This is the suction tip for mid-size components: flat tops at least 5 mm across, up to 2 g. The head swings them sideways at up to 72 m/s². Vacuum is 0.8 bar.

All heights are from the tip's face when it hangs free. The tip slides in a brass holder with a 4.02 mm bore whose lower face is at 9 mm. A 1 mm pin crosses that bore at 13 mm; it has to keep the tip in, and turn it with the holder. The tip must give 1.5 mm upward when it touches down, against a coil spring of 5.4 mm outside and 4.6 inside. The spring sits under the holder and is 4.5 mm long at rest, with up to 2.4 N. Air leaves upward through the holder; a spindle end closes the space at 19.5 mm. 150 a year.

Suction area comes first. A 3.2 mm bore at 0.8 bar holds 8 mm² × 0.08 MPa = 0.64 N. Swinging 2 g at 72 m/s² takes 0.14 N, and friction of 0.3 gives 0.19 N, so it holds with a little to spare. The face is 4.5 mm outside and fits on a 5 mm part.

The tip is turned from 303 stainless in two set-ups. Its stem is 3.98 mm for the 4.02 bore, and hollow at 2.6 mm. It ends at 16.5 mm, so after 1.5 mm of give there is still 1.5 mm to the spindle. A 6 mm collar at 4.5 mm is the spring's lower seat.

A slot milled through both walls of the stem, 1.04 wide and 2.5 long, rides on the cross pin. Its length is the pin plus the 1.5 mm of travel, and its narrow width makes the tip turn with the holder.

The part in FreeCAD (millimetres):

```python
"""Medium nozzle."""

import FreeCAD as App
import Part
from FreeCAD import Vector

NOZZLE_GIVE = 1.5
NOZZLE_SEATS, STEM, STEM_TOP, NOZZLE_PIN, NOZZLE_PIN_Z, HOLDER_D = (4.5, 9), (2.6, 3.98), 16.5, 1, 13, 8  # ends of the spring; bore and outside of the stem
NOZZLE_TIPS = {"fine": (0.4, 0.8), "small": (0.8, 1.6), "medium": (3.2, 4.5), "large": (9, 12)}  # bore, outside; the finest bore is the smallest drill's


def turned(profile):
    """The (radius, z) profile revolved about z."""
    points = [Vector(r, 0, z) for r, z in profile]
    face = Part.Face(Part.makePolygon(points + points[:1]))
    return face.revolve(Vector(0, 0, 0), Vector(0, 0, 1), 360)


STEM_SLOT = (NOZZLE_PIN + NOZZLE_GIVE, NOZZLE_PIN + 0.04, NOZZLE_PIN_Z - NOZZLE_GIVE / 2)


def slotted(blank):
    length, width, z = STEM_SLOT
    r, y = width / 2, -HOLDER_D
    low, high = z - length / 2 + r, z + length / 2 - r
    slot = Part.Wire([
        Part.LineSegment(Vector(r, y, low), Vector(r, y, high)).toShape(),
        Part.Arc(Vector(r, y, high), Vector(0, y, high + r), Vector(-r, y, high)).toShape(),
        Part.LineSegment(Vector(-r, y, high), Vector(-r, y, low)).toShape(),
        Part.Arc(Vector(-r, y, low), Vector(0, y, low - r), Vector(r, y, low)).toShape(),
    ])
    return blank.cut(Part.Face(slot).extrude(Vector(0, 2 * HOLDER_D, 0)))


def nozzle_blank(size):
    """Its stem slides in the holder, whose pin runs in its slot: so it turns with the spindle, and the spring can't push it out.
    At 0.8 bar the large one holds with 5 N, 3.7 times a 140 g part."""
    (bore, tip), (hollow, stem), seat_z = (d / 2 for d in NOZZLE_TIPS[size]), (d / 2 for d in STEM), NOZZLE_SEATS[0]
    outside = [(tip, 0), (tip, seat_z)] if tip > 3 else [(tip, 0), (tip, 1), (max(tip + 0.2, 1.6), 3), (3, 3.6), (3, seat_z)]
    floor = 3.4 if bore < hollow else 2
    return turned([*outside, (stem, seat_z), (stem, STEM_TOP - 0.3), (stem - 0.3, STEM_TOP), (hollow, STEM_TOP), (hollow, floor), (bore, floor), (bore, 0)])


def make_medium_nozzle():
    return slotted(nozzle_blank("medium"))


result = make_medium_nozzle()
Part.show(result)
```
